A drone's battery drops into its bay from above, often in gloves. This post leads one corner of it home, holds that corner sideways and carries a turn catch. The same post serves at the diagonally opposite corner.

Datum: the battery's lower corner; x out past its end, y out past its side, z up.
- Battery: 107 mm high, 4.1 kg.
- Side plate: face at y 4.5.
- End wall: from x 3 to 5.5, z 0 to 83.
- Catch: turns on an M5 shoulder screw at x 10.5, y -9, on a face at z 103. The screw needs a 9.5 mm long threaded insert, made for a 6 mm hole. The catch's hub has a 7 mm radius. Its underside has a 120° groove, 3 mm deep, from radius 5 outward. Shut, the catch points to -x, over the battery, and the groove runs from -105° to 15°, counted anticlockwise from +x as seen from above. It must stop there and, turned anticlockwise, 90° open.

Loads: 67 N sideways, 20 N upward at the catch. Outdoor equipment; 200 a year.

Guide, screw post and stop in one piece make an awkward shape with light loads, and 200 a year won't repay a mould. I sinter it in PA12.

The body is an angle with 20 mm legs along the battery. It runs from z 2 to 103 and is bonded to the side plate. It stands 0.25 mm off the pack, close enough to locate it. Over the top 16 mm the gap widens to 3.5 mm, which catches a battery lowered slightly off line.

The wall ends at z 83, so from 83.3 up the guide reaches over its top edge. There a 14 × 14 mm block carries the catch, with a hole 6 mm wide and 11 mm deep for the melted-in insert.

On its top face stands a peg 2.7 mm high that spans 30° of arc. In the catch's 120° groove it leaves exactly the 90° of turn, so no separate stop is needed.

The model, in CadQuery:

```python
"""Catch post."""

import cadquery as cq

INSERT_HOLE = {3: 4, 5: 6}
SHEET = 2.5
INNER = 54.5
BATTERY = (236, 100, 107)
BAY_GAP = 3
WALL_H = 83
GUIDE_LEG, GUIDE_Z, GUIDE_PLAY, GUIDE_FLARE, GUIDE_RAMP = 20, (2, 103), 0.25, 3.25, 16  # from the battery's lower corner
CATCH_PIN = (10.5, -9)
CATCH_R = 7
CATCH_PEG = (5.3, 30, 2.7)


def catch_sector(inner, start, angle, height, outer=CATCH_R):
    return (
        cq.Workplane("XZ")
        .polyline([(inner, 0), (outer, 0), (outer, height), (inner, height)])
        .close()
        .revolve(angle, (0, 0, 0), (0, 1, 0))
        .rotate((0, 0, 0), (0, 0, 1), start)
    )


hand = 1
post = True

(foot, top), side, over = GUIDE_Z, INNER - BATTERY[1] / 2, WALL_H + 0.3


def corner(z, x, y):
    return (
        cq.Workplane("XY", origin=(0, 0, z))
        .polyline([(x, hand * y), (-GUIDE_LEG, hand * y), (-GUIDE_LEG, -hand * GUIDE_LEG), (x, -hand * GUIDE_LEG)])
        .close()
    )


guide = corner(foot, BAY_GAP, side).extrude(over - foot)
guide = guide.union(corner(over, BAY_GAP + SHEET, side).extrude(top - over))
if post:
    pin = cq.Workplane("XY", origin=(*CATCH_PIN, top))
    guide = (
        guide.union(pin.rect(2 * CATCH_R, 2 * CATCH_R).extrude(over - top))
        .cut(cq.Workplane("XY", origin=(*CATCH_PIN, top)).circle(INSERT_HOLE[5] / 2).extrude(-11))
        .union(catch_sector(CATCH_PEG[0], -CATCH_PEG[1] / 2, CATCH_PEG[1], CATCH_PEG[2]).translate((*CATCH_PIN, top)))
    )

battery = cq.Solid.makeLoft(
    [
        corner(z, gap, gap).val()
        for z, gap in ((foot, GUIDE_PLAY), (top - GUIDE_RAMP, GUIDE_PLAY), (top, GUIDE_PLAY + GUIDE_FLARE))
    ],
    True,
)

result = guide.cut(cq.Workplane(obj=battery))
```
